Job: clamp the outer rings of a ball screw's bearing pair, and be the floor on which the lift's urethane end damper rests.

Datum is the screw's axis and the top of the bearing support. The support is a Ø42 boss with four M3 threads, 7 mm deep, on Ø35 at 45° to its axes. The bearings are Ø26 outside and stand 0.2 mm proud of it; the faces of their outer rings reach inward to Ø21. Their inner rings, up to Ø15, turn with the screw and must stay free, as must the screw's Ø14 collar, which passes upward.

The damper is a ring of 28 × 15 × 8 mm, glued on top. A crash at full lift speed squeezes it with about 4.5 kN. The nearest neighbour is a moving shaft whose surface is 30 mm from the axis. Dry, indoors, 600 a year.

One flat disc can clamp and support at once, so I laser-cut it from 3 mm S235, tumble it and zinc-plate it.

The bore is the compromise. It must clear the turning inner ring at Ø15, yet hold up as much of the damper as possible. At Ø17 there is 1 mm of gap all round, and only the damper's innermost 1 mm is unsupported.

The crash load passes almost straight down into the bearings' outer rings. The disc's inner edge overhangs them by about 2 mm, and 10 MPa of damper pressure bends it there with some 13 MPa.

Four 3.4 mm holes on Ø35 put the M3 heads 0.75 mm outside the damper. An outside of Ø44 leaves 2.8 mm of metal beyond the holes and stays 8 mm from the moving shaft. The rings stand proud, so tightening the screws clamps them before the disc can touch the support.

CAD program (build123d, mm):

```python
"""Screw bearing cap. Clamps the ball screw's bearings and backs the lower damper.

z = 0 is the underside, which lies on the bearings' outer rings, 0.2 mm above the top of the support."""

import math
from build123d import *

STANDING = (Align.CENTER, Align.CENTER, Align.MIN)


def polar(radius, degrees, centre=(0, 0)):
    return (centre[0] + radius * math.cos(math.radians(degrees)), centre[1] + radius * math.sin(math.radians(degrees)))


def circle_of(diameter, angles, centre=(0, 0)):
    return [polar(diameter / 2, angle, centre) for angle in angles]


CLEAR = {3: 3.4, 4: 4.5, 5: 5.5, 6: 6.6}
DIAGONALS = (45, 135, 225, 315)
CAP_T = 3
SCREW_CAP_D, SCREW_CAP_BORE = 44, 17  # the screw's cap is also the seat of the lower damper
SCREW_CAP_SCREWS = circle_of(35, DIAGONALS)
diameter = SCREW_CAP_D
bore = SCREW_CAP_BORE
screws = SCREW_CAP_SCREWS

with BuildPart() as cap:
    Cylinder(diameter / 2, CAP_T, align=STANDING)
    Hole(bore / 2)
    with Locations(*screws):
        Hole(CLEAR[3] / 2)

result = cap.part
```
